The control cabinet of a woodworking machine, about 35 kg complete, hangs beside a post with M6 threads 45 and 115 mm from the cabinet's back and 40 and 560 mm above its floor; a stop behind it steadies it by M4 screws at the same heights, 513 mm from the post. Inside, a panel 460 x 560 mm stands on four M6 standoffs, 430 x 530 mm apart, with devices up to 199 mm from the back, while door fittings reach 45 mm in from the front. Cables enter on the post's side through a frame that needs an opening 30 x 140 mm and two M6 screws 164 mm apart, centred 170 mm from the back and 420 mm up, and three M16 fittings go in the other wall, 165 mm from the back at 245, 285 and 325 mm; design the wall that wraps round back and sides, with an edge for the door's seal, 40 a year.

Back and both sides in one piece leave only top and bottom to close, and no upright seams for dust. The shell is 1.5 mm DC01, cut flat with every hole by laser and bent four times: lips first, since the sides would block them later.

The depth follows from what stands inside: 199 + 45 = 244 mm, so 250. The lips turn in by 25 mm and give the seal a flat edge. At 550 mm wide they leave an opening of 500, through which the 460 mm panel passes. The height is 600 mm.

The post's screws get 7.5 mm holes, so the box can be set straight. The standoffs are clinched into 8.7 mm holes, which leaves no screw heads on the back. The M16 fittings get 16.4 mm holes. The back has holes only for the standoffs and the stop's screws. A spare cable hole there would be covered by the panel inside, and would need a plug to keep dust out.

CAD program (build123d, mm):

```python
"""Cabinet shell. x runs from the middle of the back toward the post, y from the back to the door, z up from the floor."""

from build123d import *

X, Y, Z = Vector(1, 0, 0), Vector(0, 1, 0), Vector(0, 0, 1)
CUT = Mode.SUBTRACT
UP = (Align.CENTER, Align.CENTER, Align.MIN)
CLEAR = {4: 4.5, 5: 5.5, 6: 6.6, 8: 9, 10: 11, 12: 13.5, 16: 18}  # clearance holes, ISO 273 medium; only M16 is 0.5 over its 17.5
CABINET = (550, 250, 600)
SHEET_T = 1.5
CABINET_LIP = 25
CABINET_SIDE_SCREWS = [(y, z) for y in (45, 115) for z in (40, 560)]
CABINET_BACK_SCREWS = [(-238, z) for z in (40, 560)]
ENTRY_Y = 170
ENTRY_Z = 420
ENTRY = (30, 140)
ENTRY_SCREWS = 164
PANEL_SCREWS = (430, 530)
SOCKETS, SOCKET_Y, SOCKET_THREAD = {"guard": 245, "stop station": 285, "saw": 325}, 165, 16  # heights in the left wall


def at(origin, z=Z, x=None):
    """A place with its z and x directions."""
    return Location(Plane(origin, x_dir=x or (Y if abs(Vector(z).X) > 0.9 else X), z_dir=z))


def grid(dx, dy):
    return [(i * dx / 2, j * dy / 2) for i in (-1, 1) for j in (-1, 1)]


def pair(span):
    return (-span / 2, span / 2)


def boss(points, way, d, length, mode=Mode.ADD):
    with Locations(*[at(p, way) for p in points]):
        Cylinder(d / 2, length, align=UP, mode=mode)


def drill(points, way, d, depth):
    boss(points, way, d, depth, CUT)


def pad(w, h, r, z0, z1, place=Location(), mode=Mode.ADD):
    """A rectangle with round corners, from z0 to z1."""
    with BuildSketch(Plane(place).offset(z0), mode=Mode.PRIVATE) as plan:
        RectangleRounded(w, h, r)
    extrude(plan.sketch, z1 - z0, mode=mode)


def bend_radius(t):
    return t if t < 3 else 1.25 * t


def bent_section(path, t):
    """Sheet of thickness t about a middle line in the xy plane."""
    with BuildSketch() as section:
        with BuildLine():
            FilletPolyline(*path, radius=bend_radius(t) + t / 2)
        trace(line_width=t)
    return section.sketch


SHELL_SIDE = [((CABINET[0] - SHEET_T) / 2, SHEET_T / 2), ((CABINET[0] - SHEET_T) / 2, CABINET[1] - SHEET_T / 2), (CABINET[0] / 2 - CABINET_LIP, CABINET[1] - SHEET_T / 2)]
SHELL_PATH = [(-x, y) for x, y in SHELL_SIDE[::-1]] + SHELL_SIDE

side = CABINET[0] / 2
with BuildPart() as shell:
    extrude(bent_section(SHELL_PATH, SHEET_T), CABINET[2], Z)
    drill([(side, y, z) for y, z in CABINET_SIDE_SCREWS], -X, 7.5, SHEET_T)
    drill([(x, 0, z) for x, z in CABINET_BACK_SCREWS], Y, 5, SHEET_T)
    drill([(x, 0, CABINET[2] / 2 + z) for x, z in grid(*PANEL_SCREWS)], Y, 8.7, SHEET_T)  # clinch standoffs M6
    drill([(-side, SOCKET_Y, z) for z in SOCKETS.values()], X, SOCKET_THREAD + 0.4, SHEET_T)
    drill([(side, ENTRY_Y, ENTRY_Z + z) for z in pair(ENTRY_SCREWS)], -X, CLEAR[6], SHEET_T)
    pad(*ENTRY, 4, -SHEET_T, 0, at((side, ENTRY_Y, ENTRY_Z), X), CUT)

result = shell.part
```
